Four heavily loaded joints in a mulcher's hydraulic lift each swing on one pin, 480 pins a year. Measured outward from the hull wall's outer face, the pin passes a boss from 0 to 33 mm, the moving eye from 34 to 102, and an outer plate from 103 to 111; boss and plate are bored 25.3 mm, and the eye runs on a nominal 25 mm. The eye pushes sideways with up to 20 kN while it swings through some 20°. Grease must reach the middle of the eye from an M8 nipple on the outside, and the pin goes in from there too. A 13.5 mm hole in the wall, on the pin's axis, gives access from inside the hull. Dust, water and mud are constant.

I treat the pin as a beam between the boss's outer edge and the middle of the plate, 74 mm apart, with 20 kN spread over the 68 mm eye. The moment is 20 kN × (74/4 - 68/8) = 200 N m, which on 24.96 mm is about 130 MPa before the grease hole's notch effect. C45 carries that with room to spare.

The shank is 111.5 mm long. Its foot stands on the wall, and an M12 thread there takes a bolt from inside. The 50 mm head then stays 0.5 mm off the outer plate, so tightening the bolt does not squeeze the joint.

Grease enters through the head, runs down a 6.8 mm bore and leaves by a 4 mm cross hole 43.5 mm under the head, at the eye's centre. The bore stops just past it, well short of the thread.

It is turned from bar, tapped at both ends, cross-drilled and zinc plated.

The model, in CadQuery:

```python
"""Pivot pin. Z = 0 is the underside of its head and +Z points outward; the wall's outer face is at Z = -111.5."""

import cadquery as cq

PLATE = 8
TAP_DEPTH = {8: 22, 12: 28, 16: 32}  # of blind threads
HULL_X = 320
TOWER_X = 423
PIN_D = 25
PIN_FIT = 24.96
PIN_HEAD = (50, 8)
PIN_X = TOWER_X + PLATE + 0.5
NIPPLE_DEPTH, GREASE_BORE, GREASE_HOLE = 10, 6.8, 4
ARM_X = 388


def headed_pin(length, head):
    shank = cq.Workplane("XY").circle(PIN_FIT / 2).extrude(-length).edges("<Z").chamfer(1)
    return (
        cq.Workplane("XY")
        .circle(head[0] / 2)
        .extrude(head[1])
        .edges(">Z")
        .chamfer(1.5)
        .union(shank)
        .faces("<Z")
        .workplane(origin=(0, 0, 0))
        .hole(12, TAP_DEPTH[12])  # M12
    )


pin = (
    headed_pin(PIN_X - HULL_X, PIN_HEAD)
    # grease passage
    .faces(">Z")
    .workplane(origin=(0, 0, 0))
    .cboreHole(GREASE_BORE, 8, NIPPLE_DEPTH, PIN_HEAD[1] + PIN_X - ARM_X + 4)  # M8
    .cut(cq.Workplane("YZ", origin=(0, 0, ARM_X - PIN_X)).circle(GREASE_HOLE / 2).extrude(PIN_D / 2))
)

result = pin
```
